- Stands at each rear corner of a cabinet, left and right, and ties floor, top, side, back and shelves together. 2,000 a year.
- Datum: the outer corner at floor level.
- Floor and top pans: inner faces at 89.2 and 1,218.8 mm height. M6 screws enter both outer faces 28 mm from the corner, at 100, 129, 1,195 and 1,209 mm.
- Side and back sheets: 3.2 mm rivets 28 mm from the corner, every 200 mm from 162 to 1,162 mm.
- Shelves: rear edge 48 mm forward of the back face at the posts; between them, from 21 mm off the side face, a lip reaches 12 mm further back. 4.2 mm tapping screws 11 mm in from the side face, at 166, 416, 666 and 916 mm, height adjustable by 25 mm.
- A floor stiffener, 20 mm high, reaches to 11 mm from the side face.
- Load: 44 N down on each of four shelf screws; up to 112 N rearward from a wall tether at 1,195 mm.
- People pass close to the corner.

Left and right corners need opposite hands, unless the post is symmetrical about its diagonal. I make it so: two 48 mm legs, each with an 18 mm return, and the same holes in both. Turned by 90°, one shape fits either corner. One set of shelf holes in each post stays unused.

The sheet is 1.5 mm DC01, laser cut, folded and powder coated. It gives the shelf screws about one full thread and holds self-clinching M6 nuts, eight per post. The nuts are fixed in the sheet because the inside of the corner is hard to reach once the panels are on.

The outer corner has a 19 mm radius for people passing, and the brake forms it in strokes. Each return has 38 pilot holes of 3.3 mm at 25 mm pitch. At the foot, a notch 20 mm high in each return lets the floor stiffener pass.

The part in FreeCAD (millimetres):

```python
"""Rear post."""

import FreeCAD as App
import Part
from FreeCAD import Vector

CORNER_R = 19
M6_CLINCH = 8.7
RIVET_HOLE = 3.5
CASTER_H = 84
PAD_T = 4
BEAM_H = 20
DOOR_H = 1045
GAP = 2.5
PITCH = 25
HALF_OPENING = DOOR_H / 2 + GAP
PAN_T = 1.2
BASE_H = 49
TOP_H = 33
BASE_Z = CASTER_H + PAD_T
MID_Z = BASE_Z + BASE_H + HALF_OPENING
TOP_Z = MID_Z + HALF_OPENING + TOP_H
SCREW_IN, SCREW_EDGE = 28, 8
BASE_ROWS, TOP_ROWS = (12, BASE_H - SCREW_EDGE), (11, TOP_H - SCREW_EDGE)
SCREW_Z = [BASE_Z + h for h in BASE_ROWS] + [TOP_Z - h for h in TOP_ROWS]
POST_T, POST_END = 1.5, 2 * PAN_T
POST_LEG = 48
POST_RETURN = 18
PILOT_D, PILOT_IN, PILOTS = 3.3, 11, 38  # holes for ST4.2 shelf screws at the 25 pitch of cabinet frames
RIVET_Z = range(-500, 501, 200)
SHELF_SCREW_H = 21
SEATS = [145 + 10 * PITCH * level for level in range(4)]


def strip(points, t, round_at=None):
    """Section of folded sheet with square bends to the left.
    The metal lies left of the points; inside radii are t, but the bend at round_at has CORNER_R outside."""
    up = Vector(0, 0, 1)
    edges, ends = [], []
    for inset in (0, t):
        start = points[0] + up.cross((points[1] - points[0]).normalize()) * inset
        ends.append(start)
        for a, b, c in zip(points, points[1:], points[2:]):
            u, v = (b - a).normalize(), (c - b).normalize()
            outer = CORNER_R if b == round_at else 2 * t
            radius = outer - inset
            centre = b + (v - u) * outer
            p1, p2 = centre - v * radius, centre + u * radius
            middle = centre + (u - v).normalize() * radius
            edges += [Part.makeLine(start, p1), Part.Arc(p1, middle, p2).toShape()]
            start = p2
        end = points[-1] + up.cross(v) * inset
        edges.append(Part.makeLine(start, end))
        ends.append(end)
    edges += [Part.makeLine(ends[0], ends[2]), Part.makeLine(ends[1], ends[3])]
    return Part.Face(Part.Wire(Part.sortEdges(edges)[0]))


leg = POST_LEG
lip = POST_RETURN

foot, head = BASE_Z + POST_END, TOP_Z - POST_END

# cuts in the leg along y and its return
inward = Vector(-1, 0, 0)
cuts = [Part.makeCylinder(RIVET_HOLE / 2, POST_T, Vector(0, SCREW_IN, MID_Z + z), inward) for z in RIVET_Z]
cuts.append(Part.makeBox(lip + 2, 3 * POST_T + 1, BEAM_H + 1,
                         Vector(-lip - 1, leg - 3 * POST_T, foot - 1)))  # room for the base stiffener
for i in range(PILOTS):
    z = SEATS[0] + SHELF_SCREW_H + PITCH * i
    cuts.append(Part.makeCylinder(PILOT_D / 2, POST_T, Vector(-PILOT_IN, leg, z), Vector(0, -1, 0)))
cuts += [Part.makeCylinder(M6_CLINCH / 2, POST_T, Vector(0, SCREW_IN, z), inward) for z in SCREW_Z]

# the other leg has the same cuts
cuts += [cut.mirror(Vector(0, 0, 0), Vector(1, 1, 0)) for cut in cuts]

points = [Vector(x, y, foot) for x, y in [(-leg, lip), (-leg, 0), (0, 0), (0, leg), (-lip, leg)]]
post = strip(points, POST_T, Vector(0, 0, foot)).extrude(Vector(0, 0, head - foot))

result = post.cut(cuts)
Part.show(result)
```
